Two dummy lamps light up the look of a toy crane's cab, and each needs a bright surround, 40,000 a year. It sits on a flat bar and is held by one rivet in a 4.3 mm hole, which is the datum. The rivet's coloured head is 7.2 mm across and stands 2 mm above the sheet it bears on. The outer face of the cab's side wall lies 6.8 mm from the hole, and the surround may not stand out past it. A turning pulley allows at most 4 mm of height above the bar. The rivet can grip 2 mm, of which the bar takes 1 mm. There is no load beyond children's fingers.

A shallow square dish frames the round head. It is 12 mm across, so it ends 0.8 mm inside the wall's outer face. Mainly the rivet's grip keeps it from turning.

The sheet is 1 mm DC01, which uses up the rivet's grip. The lips are 3 mm high: 1 mm of floor plus the head's 2 mm, so the head ends level with them, and 1 mm below the limit set by the pulley.

The piece is blanked as a cross, and its four lips are turned up. Each lip is 8.2 mm wide. The cross's inner corners then lie 4.1 mm from the middle, just inside the bends, which begin at 4.2 mm, so neighbouring bends don't tear into each other. Zinc plating gives the bright face.

The part in CadQuery (millimetres):

```python
"""Reflector."""

import cadquery as cq

HOLE = 4.3  # takes the rivet
STRIP = 1
BEND_R = 0.8
REFLECTOR_W, REFLECTOR_H, REFLECTOR_LIP = 12, 3, 8.2


def u_channel(width, height, thickness, length):
    """A U across Y, its back on z = 0."""
    outside = (
        cq.Workplane("XY")
        .box(length, width, height, centered=(True, True, False))
        .edges("|X and <Z")
        .fillet(BEND_R + thickness)
    )
    inside = (
        cq.Workplane("XY", origin=(0, 0, thickness))
        .box(length, width - 2 * thickness, height, centered=(True, True, False))
        .edges("|X and <Z")
        .fillet(BEND_R)
    )
    return outside.cut(inside)


channel = u_channel(REFLECTOR_W, REFLECTOR_H, STRIP, REFLECTOR_LIP)
reflector = (
    channel.union(channel.rotate((0, 0, 0), (0, 0, 1), 90))
    .faces("<Z")
    .workplane(origin=(0, 0, 0))
    .hole(HOLE)
)

result = reflector
```
